We need a spacer between a hanging robot's base plate and the ceiling frame above it. Three share the job, so that's 450 a year.

Take the base plate's top as z = 0 and the ceiling bolt as the axis. The frame's flat underside is at z = 45. The bolt is M12 and screws into the plate. Around it the plate has a round seat, 30 mm across and 2 mm deep, and two M5 threads 10 mm deep, 19.5 mm either side of the axis. The spacer must stay on the plate, and not turn, while the robot is lifted up to the frame.

The robot weighs 24 kg and throws about 190 N sideways, 550 mm below the frame. That puts some 650 N on one spacer, reversing several times a second. The hall is dusty and sometimes splashed.

Two flat, parallel ends and a hole: this is a lathe part, turned from 6061 and then drilled for its screws. It is 53 mm across, so the bolt clamps over a wide ring and the 650 N that rocks the robot can't open the joint.

A 1.5 mm spigot enters the plate's 30 mm seat with 0.06 mm clearance. It stops short of the seat's floor, so the shoulder bears and not the spigot. The bore is 13.5 mm for the M12.

Two M5 screws from above keep the post on and stop it turning. Their counterbores are 8 mm deep, so the 5 mm heads lie 3 mm below the top and the frame rests on the post alone. Outside each counterbore 2 mm of wall remains. The upper rim has a 1 mm chamfer, and the post is powder-coated white on its outer wall only. Both ends and the spigot are masked and stay bare: even a 0.06 mm coat would bring the spigot to 30.06 mm, too big for its seat, and a coat between the clamped faces would creep and let the ceiling bolt work loose.

The model, in CadQuery:

```python
"""Post. A spacer: the ceiling frame's bolt passes through it into the base plate. Two screws from above keep it on and from turning."""

import math
import cadquery as cq

CLEAR = {2.5: 2.7, 3: 3.4, 4: 4.5, 5: 5.5, 8: 9, 12: 13.5}
LEAD = 0.3  # lead-in chamfer of small seats
SLIP = 0.03
POST_D = 53
POST_H = 45
POST_EDGE = 1
POST_SPIGOT_D = 30
POST_SPIGOT_H = 1.5
CEILING_BOLT = 12
POST_SCREW_R = 19.5
POST_CBORE = (10, 8)


def polar(radius, angle):
    return radius * math.cos(math.radians(angle)), radius * math.sin(math.radians(angle))


def circle_of(diameter, count, start=0):
    return [polar(diameter / 2, start + 360 * k / count) for k in range(count)]


POST_HOLE_SPOTS = circle_of(2 * POST_SCREW_R, 2)

r, spigot, bore = POST_D / 2, POST_SPIGOT_D / 2 - SLIP, CLEAR[CEILING_BOLT] / 2
post = (
    cq.Workplane("XZ")
    .polyline([
        (bore, -POST_SPIGOT_H),
        (spigot - LEAD, -POST_SPIGOT_H),
        (spigot, LEAD - POST_SPIGOT_H),
        (spigot, 0),
        (r, 0),
        (r, POST_H - POST_EDGE),
        (r - POST_EDGE, POST_H),
        (bore, POST_H),
    ])
    .close()
    .revolve(360, (0, 0, 0), (0, 1, 0))
    .faces(">Z")
    .workplane(origin=(0, 0, POST_H))
    .pushPoints(POST_HOLE_SPOTS)
    .cboreHole(CLEAR[5], POST_CBORE[0], POST_CBORE[1])
)

result = post
```
